This piece keeps the outer ring of a rotary table's main bearing in its seat. The ring is 32 mm across with 0.3 mm corners, and its front face, the datum, stands 0.25 mm proud of the surrounding floor. That floor has three M2 threads on a 35.4 mm circle, 120 degrees apart, inside a room 39.4 mm across. The table's hub, 23 mm across, turns through the middle, and its rim turns 4 mm ahead of the datum; M2 screw heads are 2 mm high. A stop blow tips the bearing with 8.6 N m for an instant. Make 3,000 a year, for greasy surroundings at 5 to 60 °C.

The piece has to press on the ring and never on the floor, so a flat, springy washer is enough. It is laser-cut from 1.5 mm spring steel and blackened. With 2 mm screw heads on top it reaches 3.5 mm, which leaves 0.5 mm under the turning rim.

The outside is 39 mm, 0.2 mm clear of the room all round. The 29 mm hole clears the hub by 3 mm and still covers 1.2 mm of the ring's flat face. Because the ring stands 0.25 mm proud, tightening the screws bends the washer slightly and keeps the ring nipped.

The screws sit in three open notches, 2.4 mm wide. Over the ring's width of about 30 mm, 8.6 N m is some 290 N. One M2 screw at 0.15 N m pulls with about 375 N, and the ring's seat takes part of the tipping as well.

The model, in OpenSCAD:

```openscad
// Outer retainer.

$fn = 192;

MOULD_PLAY = 0.2;
CLEARANCE = 2.4;  // M2
MAIN_RELIEF_D = 29;
RETAINER_T = 1.5;
RETAINER_ROOM_D = 39.4;
OUTER_CIRCLE = 35.4;
OUTER_ANGLES = [45, 165, 285];

// Round-ended pockets from the radius root out through a rim.
module edge_pockets(root, width, angles) {
    for (a = angles)
        rotate(a)
            hull()
                for (x = [0.5, 2.5])
                    translate([root + x * width, 0])
                        circle(d = width);
}

linear_extrude(RETAINER_T)
    difference() {
        circle(r = RETAINER_ROOM_D / 2 - MOULD_PLAY);
        circle(d = MAIN_RELIEF_D);
        edge_pockets((OUTER_CIRCLE - CLEARANCE) / 2, CLEARANCE, OUTER_ANGLES);
    }
```
